Along the left side of a toy tank we want a panel that looks like bolted armour with vents, hides the upper part of the track and takes the knocks, including the full 16 N weight when a child lifts the tank by it. Measured from the hull's middle plane, the turret axis (rearward positive) and the ground, the track's edge runs at 85 mm; the deck above offers six 2.6 mm screw bosses 78.5 mm out, five ending at a height of 72.4 mm at -105, -56, -10, 42 and 97 mm, and one at 61.2 mm, 143 mm back; the screws come from below, and at the first five their 2.2 mm heads must stay above 67.5 mm. The deck's side, up to which the panel must close, ends at a height of 72.6 mm from -121 to 112 mm, and slopes down to 58.2 mm at -137 and at 160 mm. The whole may reach 95 mm out, and we need 50,000 a year.

The long, detailed face suits a moulding in ABS, parted at its back. The back stands at 86.5 mm, 1.5 mm clear of the track, and the face at 91; small pads reach 91.8.

Three bevelled panels give the armour look. They are hollowed from behind to leave 2.3 mm, and where a recess sinks 0.8 mm into the face, 1.5 mm remains. The vents go right through.

The fixing is a flange along the top, 2.4 mm thick. With screw heads of 2.2 mm under it, it comes down to 67.8 mm, just above the limit. It widens into a lobe at each of the five level screws and is narrow between them; the sixth, lower screw gets a tab of its own at the tail. If one lobe took the whole 16 N at the face, 12.5 mm from the screw, the 14 mm left beside the screw's hole would see about 15 MPa. A slide in the mould forms the flange's top and the 2.9 mm screw holes. The front 7 mm of the tab at the tail runs on to 89 mm, 0.3 mm into the panel. If it ended at 88 mm like the flange, its front 5 mm would stop over the panel's hollow, 0.7 mm short of the panel, and trap the steel between them. The rear of the tab does end at 88 mm, since further out it would stick out of the panel's bevelled top.

CAD program (build123d, mm):

```python
"""Left skirt."""

import math
from build123d import *

HULL_WALL = 1.5
DRAFT = 1.0
CLEAR_D = 2.9
SKIRT_Z = 72.4
SKIRT_EDGE = [(-145, 34), (-139, 45), (-137, 58), (-121, SKIRT_Z), (112, SKIRT_Z), (160, 58)]
SKIRT_X, SKIRT_FACE, SKIRT_SCREW_X, SKIRT_FLANGE = 86.5, 91, 78.5, 2.4
SKIRT_SCREWS = [*[(y, SKIRT_Z) for y in (-105, -56, -10, 42, 97)], (143, 61.2)]  # with the level at which skirt and deck meet
SIDE, FRONT = Plane.YZ, Plane.XZ  # sketches in (y, z) rise along +x, those in (x, z) along -y


def slope(degrees):
    return math.tan(math.radians(degrees))


def rect(u0, v0, u1, v1, corner=0):
    if not corner:
        return [(u0, v0), (u1, v0), (u1, v1), (u0, v1)]
    return [(u0 + corner, v0), (u1 - corner, v0), (u1, v0 + corner), (u1, v1 - corner), (u1 - corner, v1), (u0 + corner, v1), (u0, v1 - corner), (u0, v0 + corner)]


def inset(outline, by):
    """The outline with every side moved inward."""
    sides = list(zip(outline, outline[1:] + outline[:1]))
    hand = math.copysign(1, sum(a[0] * b[1] - a[1] * b[0] for a, b in sides))
    normals = [(hand * (a[1] - b[1]) / math.dist(a, b), hand * (b[0] - a[0]) / math.dist(a, b)) for a, b in sides]
    mitres = [(m[0] + n[0], m[1] + n[1], 1 + m[0] * n[0] + m[1] * n[1]) for m, n in zip(normals[-1:] + normals, normals)]
    return [(u + by * du / k, v + by * dv / k) for (u, v), (du, dv, k) in zip(outline, mitres)]


def facet_loft(*rings):
    """A loft with flat faces through rings of corners."""
    walls = [[a[k - 1], a[k], b[k], b[k - 1]] for a, b in zip(rings, rings[1:]) for k in range(len(a))]
    return Solid(Shell([Face(Wire.make_polygon(corners)) for corners in (rings[0], rings[-1], *walls)])).fix()


def tiers(outline, steps, plane=Plane.XY):
    """The outline extruded through steps of (height, inset)."""
    return facet_loft(*[[plane.from_local_coords((u, v, h)) for u, v in inset(outline, by)] for h, by in steps])


def prism(outline, start, end, draft=DRAFT, plane=Plane.XY):
    """An extrusion that narrows toward its end."""
    return tiers(outline, [(start, 0), (end, abs(end - start) * slope(draft))], plane)


def cone(u, v, start, end, d_start, d_end, plane=Plane.XY):
    foot = Plane(plane.from_local_coords((u, v, start)), x_dir=plane.x_dir, z_dir=plane.z_dir * math.copysign(1, end - start))
    return Solid.make_cylinder(d_start / 2, abs(end - start), foot) if d_start == d_end else Solid.make_cone(d_start / 2, d_end / 2, abs(end - start), foot)


def rod(u, v, start, end, d, plane=Plane.XY):
    return cone(u, v, start, end, d, d, plane)


def cut(*solids):
    add(list(solids), mode=Mode.SUBTRACT)


SKIRT_PANELS = [[(-145, 34), (-132, 33), (-122, 35.5), (-80, 35.5), (-78, 32), (-68, 32), (-66, 71.4), (-121, 71.4), (-136.5, 57.5), (-138.5, 45)],
                [(-65.5, 28), (95, 28), (92.5, 62), (88, SKIRT_Z), (-64.5, SKIRT_Z)],
                [(96.5, 31), (152, 31), (161, 41), (168, 43), (171, 53), (161, 55), (159.5, 58), (112, 70), (90.5, 70), (94, 62)]]

back, face = SKIRT_X + HULL_WALL, SKIRT_FACE
recesses = [[(-134, 42), (-98, 42), (-95, 40), (-71, 40), (-69.5, 64), (-114, 64), (-133, 53)], [(-58, 34), (31, 34), (39, 38), (42, 63), (-58, 63)], [(101, 38), (142, 38), (147, 54), (99, 54)]]
vents = [rect(y0, z - 0.9, y1, z + 0.9) for k, z in enumerate((42, 46.3, 50.6, 54.9)) for y0, y1 in ((-91, -72.5), (70 - 2 * k, 89))]
vents += [rect(-110, 56, -103, 57.6), rect(-118, 49.2, -113, 51)]
lines = [rect(-112, 38, -98, 39), rect(47, 36, 90, 37), rect(55, 31.6, 90, 32.6), rect(-58, 31.2, 28, 32), rect(100, 57, 146, 57.8), rect(107, 60, 117, 61), [(149, 35), (151, 35), (155, 43), (153, 43)]]
with BuildPart() as skirt:
    add(prism([(-141, 41.33), (158, 41.33), *SKIRT_EDGE[:0:-1]], SKIRT_X, back, 0, SIDE))
    add([tiers(panel, [(SKIRT_X, 0), (back, 0.05), (face, 1.5)], SIDE) for panel in SKIRT_PANELS])
    cut(*[prism(inset(panel, 2.4), SKIRT_X, face - 2.3, 10, SIDE) for panel in (SKIRT_PANELS[0], SKIRT_PANELS[1], [(96.5, 31), (152, 31), (160, 42), (159, 57), (112, 69), (94, 69)])])
    cut(*[prism(recess, face + 0.05, face - 0.8, 30, SIDE) for recess in recesses], *[prism(line, face + 0.1, face - 0.6, 5, SIDE) for line in lines],
        *[prism(vent, face + 0.1, SKIRT_X, 3, SIDE) for vent in vents])
    add([tiers(pad, [(face - 1.8, 0), (face + 0.8, 0.6)], SIDE) for pad in (rect(-134.5, 46.5, -130.5, 53), rect(50, 60, 88, 66), rect(128, 58.4, 138, 61.4), rect(153, 44, 158.5, 50))])
    # a flange along the top, widest at its screws, and a tab at the tail
    *along, (tail_y, tail_z) = SKIRT_SCREWS
    tip, waist, root = SKIRT_SCREW_X - 3.5, SKIRT_X - 3.5, face - 2  # the last: the tab's front runs through the hollow into the panel
    lobes = [corner for y, _ in along for corner in ((waist, y - 14), (tip, y - 4), (tip, y + 4), (waist, y + 14))]
    tab = [(root, tail_y - 7), (tip, tail_y - 4), (tip, tail_y + 4), (back, tail_y + 6), (back, tail_y), (root, tail_y)]
    for outline, z in (([(back, lobes[0][1] - 0.5), *lobes, (back, lobes[-1][1] + 0.5)], SKIRT_Z), (tab, tail_z)):
        add(prism(outline, z - 3, z, 0).intersect(prism([(root, z), (tip, z), (tip, z - SKIRT_FLANGE + 0.1), (root, z - SKIRT_FLANGE - 0.05)], -170, 170, 0, FRONT)).solids())
    cut(*[rod(SKIRT_SCREW_X, y, z - 3, z, CLEAR_D) for y, z in SKIRT_SCREWS])

result = skirt.part
```
